In each pole of a gas circuit breaker, a moving cylinder squeezes SF6 over a fixed piston, blows it at the arc and carries the 2,000 A load current. We need 600 a year.

Distances run back from its front face, breaker closed. It then moves back 120 mm, at about 4.5 m/s by estimate.

- **Main contact:** on the front face; its skirt has a 134 mm bore, 3 mm deep. Six M6 screws on a 120 circle.
- **Drive rod:** M30 end through the middle. A hub 42 across bears 14 mm behind the face, and a nut clamps from the front.
- **Gas outlet:** a ring channel from 48 to 64 across, leading to a 19 mm nozzle throat.
- **Piston and sliding contact:** both run in a 124 mm bore. The contact band lies from 223 to 243 mm.
- **Room:** a tube of 168 mm bore around it, and a fixed shoulder at 370 mm.

Light weight and conductivity both point to aluminium, since this mass must start and stop within 120 mm. I turn and bore it from 6061-T6 bar and silver it, because the sliding contact takes the current from its bore.

- **Wall:** 140 mm outside and 124 inside gives π(70² - 62²) = 3,320 mm², so 2000/3320 = 0.6 A/mm².
- **Length 245 mm:** when closed it still covers the contact band, which ends at 243. When open its rim stands at 365, 5 mm short of the shoulder.
- **Head:** 14 mm thick where the rod clamps it, but 20 mm at the rim. The M6 holes go 15 mm deep there and end blind, so no gas escapes along the threads.
- **Ports:** twelve of 7 mm on a 56 circle fit the 8 mm wide channel. Their 462 mm² is 1.6 times the throat's 284 mm².
- **Front spigot:** just under 134 mm, to centre the main contact.

CAD program (CadQuery, mm):

```python
"""Puffer cylinder."""

import cadquery as cq

CYLINDER_L = 245
CYLINDER_R = 70
CYLINDER_BORE = 62
CYLINDER_HEAD = 14
CONTACT_CIRCLE = 60
CONTACT_PILOT = 134
PILOT_L = 3
ROD_THREAD = 30
SLIP = 0.04

pilot = (CONTACT_PILOT - SLIP) / 2
piece = (
    cq.Workplane("XZ")
    .polyline([
        (ROD_THREAD / 2 + 0.05, 0),
        (pilot, 0),
        (pilot, -PILOT_L - 0.5),
        (CYLINDER_R, -PILOT_L - 0.5),
        (CYLINDER_R, -CYLINDER_L),
        (CYLINDER_BORE, -CYLINDER_L),
        (CYLINDER_BORE, -CYLINDER_HEAD - 6),
        (CYLINDER_BORE - 10, -CYLINDER_HEAD - 6),
        (CYLINDER_BORE - 16, -CYLINDER_HEAD),
        (ROD_THREAD / 2 + 0.05, -CYLINDER_HEAD),
    ])
    .close()
    .revolve(360, (0, 0, 0), (0, 1, 0))
)
piece = piece.faces(">Z").edges(cq.selectors.RadiusNthSelector(-1)).chamfer(0.5)
piece = piece.faces("<Z").edges(cq.selectors.RadiusNthSelector(-1)).fillet(4)
piece = piece.faces("<Z").edges(cq.selectors.RadiusNthSelector(0)).chamfer(1.5)

rod_holes = cq.Workplane("XY").polarArray(28, 0, 360, 12).circle(7 / 2).extrude(-CYLINDER_HEAD)
contact_holes = cq.Workplane("XY").polarArray(CONTACT_CIRCLE, 0, 360, 6).circle(6 / 2).extrude(-15)

result = piece.cut(rod_holes).cut(contact_holes)
```
